- Joins a 42.3 mm square controller to a larger motor housing, and comes off with the controller.
- Datum: the housing's rear face and shaft axis; z rearward.
- Housing: 56.4 mm square with recessed corners, 51.5 mm bore with four inward ribs, 3 x 1.2, on the diagonals. M3 cap screws at (24.8, -15.6) and quarter turns hold the plate.
- Controller: four M3 screws on a 31 mm square clamp case and board; tips at z 0.5. The case's skirt ends at z 3.4; inside, it is 39.3 mm square with 3.2 mm cut corners.
- Board: 38.6 mm square, underside at z 4.6, with 2.2 mm locating holes at (9.2, 17) and (9.2, -17).
- Under the board: a socket 2.9 deep at x -14.1 to -8.1, y 5.4 to 9.6, and one 2 deep at x -6 to 6, y 4.8 to 12.4, both plugged in from the housing's side; terminal pins 1 mm long, in rows at x 16.3 (y -10.2 to 10.2) and y 16 (x -5.3 to 5.3).
- Indoors, dry.
- 10,000 a year.

Two bolt patterns, a window and several small heights on one thin plate: die-cast A380 forms them together, and only the four controller threads are cut afterwards.

The plate is 3 mm thick. Standoffs 1.6 mm high and 6.4 mm across bring the board to its height and lengthen the M3 threads to 4.6 mm, of which the screws use 4.1. Two 2 mm pegs enter the board's locating holes; both lie to one side of the centre, so the board fits one way round.

The sockets hang deeper than the standoffs are high, so a window about 30 x 29 mm clears them and lets the plugs in from below. The terminals' pins would end 0.6 mm above the metal; 1 mm pockets make that 1.6.

Underneath, a ring 51 mm across and 1.2 mm high enters the housing's bore, with gaps 3.3 mm wide for its ribs. They centre the plate and line up its holes before the screws go in. It fits at any quarter turn, though, so the assembler must see that the terminals face the right way.

The model, in CadQuery:

```python
"""Adapter plate."""

import math
import cadquery as cq

FRAME = 56.4
RECESS, RECESS_R, LOBE_R = 18.8, 4.7, 2.5  # corner recesses, the same as the housing's
PLATE_T = 3
SCREW_X, SCREW_Y = 24.8, 15.6  # the housing screws' holes and, mirrored, four in line with the motor's tie screws; those end inside the housing, so these four stay empty
M3 = 3
M3_CLEAR = 3.4
LEAD_IN = 0.3
DRAFT_OUT, DRAFT_IN = 1, 2  # cast walls lean out of the die
REGISTER_D = 51.5
RIB_PLAY = 0.5
KEY_W = 3
KEY_PLAY = 0.3
PLATE_R_FRONT, PLATE_R_BACK = 0.5, 0.8
CASE_PITCH = 31  # NEMA 17
STANDOFF_D, STANDOFF_H, PLATE_RIB_W = 6.4, 1.6, 2  # the standoffs stand clear of the case's skirt
PLATE_PEGS = ((9.2, 17), (9.2, -17))
PLATE_PEG_D = 2
PLATE_PEG_H = 2.9
WINDOWS = ((-7.4, 7.4, -15.5, 13.8), (-15, 11.5, -11, 11), (0, 14.8, -8.6, 8.6))  # x from, to, y from, to
PIN_RELIEFS, PIN_RELIEF_DEPTH = ((13.5, 18.3, -11.4, 11.4), (-6.8, 6.8, 12.5, 18)), 1  # under the terminals' clipped pins


def tan(degrees):
    return math.tan(math.radians(degrees))


def turned(point, degrees):
    c, s = math.cos(math.radians(degrees)), math.sin(math.radians(degrees))
    return point[0] * c - point[1] * s, point[0] * s + point[1] * c


def round_about(point, count):
    return [turned(point, k * 360 / count) for k in range(count)]


TIE_HOLES = round_about((SCREW_X, SCREW_Y), 4)
HOUSING_HOLES = round_about((SCREW_X, -SCREW_Y), 4)
CASE_HOLES = round_about((CASE_PITCH / 2, CASE_PITCH / 2), 4)


def level(z):
    return cq.Workplane("XY", origin=(0, 0, z))


def box_outline(x0, x1, y0, y1, radius):
    return (
        cq.Sketch()
        .push([((x0 + x1) / 2, (y0 + y1) / 2)])
        .rect(x1 - x0, y1 - y0)
        .reset()
        .vertices()
        .fillet(radius)
    )


def motor_outline():
    """The frame's square with its four recessed corners."""
    return (
        cq.Sketch()
        .rect(FRAME, 2 * RECESS)
        .rect(2 * RECESS, FRAME)
        .clean()
        .vertices("not (>X or <X or >Y or <Y)")
        .fillet(RECESS_R)
        .reset()
        .vertices(">X or <X or >Y or <Y")
        .fillet(LOBE_R)
    )


def window_outline():
    s = cq.Sketch()
    for x0, x1, y0, y1 in WINDOWS:
        s = s.push([((x0 + x1) / 2, (y0 + y1) / 2)]).rect(x1 - x0, y1 - y0).reset()
    return s.clean().vertices().fillet(1)


def plate_casting():
    rib = (REGISTER_D - RIB_PLAY) / 2
    plate = (
        level(PLATE_R_FRONT)
        .placeSketch(motor_outline())
        .extrude(PLATE_T - PLATE_R_FRONT, taper=DRAFT_IN)
        .faces(">Z")
        .edges()
        .fillet(PLATE_R_BACK)
    )
    front = level(PLATE_R_FRONT).placeSketch(motor_outline()).extrude(-PLATE_R_FRONT, taper=30)
    ring = (
        cq.Workplane("XZ")
        .polyline([(rib, 0), (rib - 0.1, -1.2), (rib - PLATE_RIB_W + 0.1, -1.2), (rib - PLATE_RIB_W, 0)])
        .close()
        .revolve(360, (0, 0, 0), (0, 1, 0))
    )
    # gaps in that rib, for the housing's keys
    gaps = (
        cq.Workplane("XY")
        .polarArray(rib, 45, 360, 4)
        .rect(3 * PLATE_RIB_W, KEY_W + KEY_PLAY)
        .extrude(-PLATE_T, taper=-DRAFT_IN)
    )
    plate = plate.union(front).union(ring.cut(gaps))

    peg = cq.Solid.makeCone(
        PLATE_PEG_D / 2 + STANDOFF_H * tan(DRAFT_OUT),
        PLATE_PEG_D / 2 - (PLATE_PEG_H - STANDOFF_H) * tan(DRAFT_OUT),
        PLATE_PEG_H,
    )
    plate = (
        plate.union(level(PLATE_T).pushPoints(PLATE_PEGS).eachpoint(peg))
        .faces(">Z")
        .edges()
        .chamfer(LEAD_IN)
    )
    standoff = cq.Solid.makeCone(STANDOFF_D / 2, STANDOFF_D / 2 - 0.1, STANDOFF_H)
    plate = plate.union(level(PLATE_T).pushPoints(CASE_HOLES).eachpoint(standoff))

    for sides in PIN_RELIEFS:
        plate = plate.cut(level(PLATE_T).placeSketch(box_outline(*sides, 1)).extrude(-PIN_RELIEF_DEPTH, taper=10))
    plate = plate.cut(level(PLATE_T).placeSketch(window_outline()).extrude(-PLATE_T, taper=-DRAFT_IN))

    screw_hole = cq.Solid.makeCone(M3_CLEAR / 2 + PLATE_T * tan(DRAFT_IN), M3_CLEAR / 2, PLATE_T)
    return plate.cut(level(0).pushPoints(TIE_HOLES + HOUSING_HOLES).eachpoint(screw_hole))


result = (
    plate_casting()
    .copyWorkplane(level(PLATE_T + STANDOFF_H))
    .pushPoints(CASE_HOLES)
    .hole(M3)
)
```
